- Carries three wrist drives of a robot arm between two castings: the motor housing behind (dry) and the gear case in front (oil).
- Datum: the forearm's axis; x across, y up.
- Both castings' faces are 208 mm wide, from y −185 to +142. M6 screws pass at (±52, −169), (±93, −30), (±91, 63), (±46, 129); 6 mm dowels at (±93, 15).
- Two motors from behind at (±45, 0): pilot 50 mm, M5 screws on a 50 mm square.
- One gearhead from behind at (0, 84): pilot 50 mm, M5 screws at ±36 and ±20 from its centre. It must shift 0.5 mm to set its mesh. Its pinion, 48 mm ahead of the rear face, takes up to 2,130 N across and 775 N upward.
- On the axis, from the front: a ball bearing 12 × 21 × 5 mm that floats.
- 150 a year.

Gear centres decide this plate: the bores at ±45 mm and 84 mm must agree with each other and with the bearing. Its outline is laser cut from 10 mm 6061-T6 to the castings' shape, its screw holes are drilled in a jig, and all seats are bored in one set-up. The two dowel holes are reamed in that set-up too, for the dowels alone bring the plate true to the gear case, which carries the forearm's axis.

The motors' bores are 50 mm. The gearhead's is 51 mm, which gives its pilot the 0.5 mm shift.

Thickness comes from the bearing. Its seat is 21.01 mm, so the ring can float, and 6 mm deep, 1 mm more than the bearing. A 17 mm relief goes 1 mm deeper, and the last 3 mm stay closed, which keeps the oil in front.

The pinion's forces tip the gearhead with 2,130 × 0.048 = 102 Nm across and 775 × 0.048 = 37 Nm upward, which puts about 710 + 465 = 1,175 N on the worst M5 screw. The threads run through, so the screws need sealing thread locker.

CAD program (CadQuery, mm):

```python
"""Motor plate. The forearm's axis, the brief's datum, lies at x = 0, y = 115 here; the rear face is at z = 0, and z looks forward."""

import math
import cadquery as cq

ELBOW_RISE = 115
LEAD = 0.5  # lead-in chamfers
PRESS = 0.01

SMALL_PILOT = 50
SMALL_HOLES = 25  # half the side of the square of screws
ROLL_MODULE, ROLL_PINION, ROLL_WHEEL = 1.5, 18, 94
MOTOR_MODULE = 1.5
MOTOR_TEETH = 30
GEARHEAD_SHIFT = 0.5
MOTOR_PLATE, ELBOW_DRAFT = 10, 2.5
FRONT_SECTION = (-70, 257, 104)
MOTOR4_Z, MOTOR5_Y = ROLL_MODULE * (ROLL_PINION + ROLL_WHEEL) / 2, MOTOR_MODULE * MOTOR_TEETH
CLEAR = {6: 6.6}

GEARHEAD_SEAT = (0, ELBOW_RISE + MOTOR4_Z)
MOTOR_SEATS = [(MOTOR5_Y, ELBOW_RISE), (-MOTOR5_Y, ELBOW_RISE)]
NOSE_SCREWS = [(side * x, y) for x, y in ((52, -54), (93, 85), (91, 178), (46, 244)) for side in (-1, 1)]
NOSE_DOWELS = [(-93, 130), (93, 130)]


def corners(seat, u, v):
    return [(seat[0] + i * u, seat[1] + j * v) for i in (-1, 1) for j in (-1, 1)]


def section(y0, y1, high, n, slope):
    """Points and end tangents of half the outline: y0 to y1 long at x = 0, high wide. n: 2 an ellipse, 6 nearly square. It leans in from x = 0 by slope, the draft."""
    y, half = (y0 + y1) / 2, (y1 - y0) / 2
    lean = min(slope * high, 0.6 * half)
    fine = []
    for k in range(401):
        t = k * math.pi / 400
        rise = abs(math.sin(t)) ** (2 / n) if 0 < k < 400 else 0
        reach = math.copysign(abs(math.cos(t)) ** (2 / n), math.cos(t))
        fine.append((high * rise, y + (half - lean * rise) * reach))

    run = [0]
    for a, b in zip(fine, fine[1:]):
        run.append(run[-1] + math.dist(a, b))

    points = [fine[0]]
    for k in range(1, 12):
        s = run[-1] * k / 12
        i = max(j for j, r in enumerate(run) if r <= s)
        f = (s - run[i]) / (run[i + 1] - run[i])
        (xa, ya), (xb, yb) = fine[i], fine[i + 1]
        points.append((xa + (xb - xa) * f, ya + (yb - ya) * f))
    points.append(fine[-1])

    speed = run[-1] / 12 / math.hypot(lean, high)
    ways = [(way * high * speed, -lean * speed) for way in (1, -1)]
    return points, ways


low, high, half = FRONT_SECTION
points, ways = section(low, high, half, 5, math.tan(math.radians(ELBOW_DRAFT)))

plate = (
    cq.Workplane("XY")
    .spline(points, tangents=ways, parameters=list(range(13)), scale=False)
    .mirrorY()
    .extrude(MOTOR_PLATE)
)

# bearing 6801, which floats
plate = (
    plate.faces(">Z")
    .workplane(origin=(0, 0, MOTOR_PLATE))
    .pushPoints([(0, ELBOW_RISE)])
    .cboreHole(17, 21 + PRESS, 6, 7)
    .faces(">Z")
    .edges("%CIRCLE")
    .chamfer(LEAD)
)

motor_screws = [p for seat in MOTOR_SEATS for p in corners(seat, SMALL_HOLES, SMALL_HOLES)]
gearhead_screws = corners(GEARHEAD_SEAT, 36, 20)

plate = (
    plate.faces(">Z")
    .workplane(origin=(0, 0, MOTOR_PLATE))
    .pushPoints(MOTOR_SEATS)
    .hole(SMALL_PILOT)
    .pushPoints([GEARHEAD_SEAT])
    .hole(SMALL_PILOT + 2 * GEARHEAD_SHIFT)
    .pushPoints(motor_screws + gearhead_screws)
    .hole(5)
    .pushPoints(NOSE_SCREWS)
    .hole(CLEAR[6])
    .pushPoints(NOSE_DOWELS)
    .hole(6)
)

result = plate
```
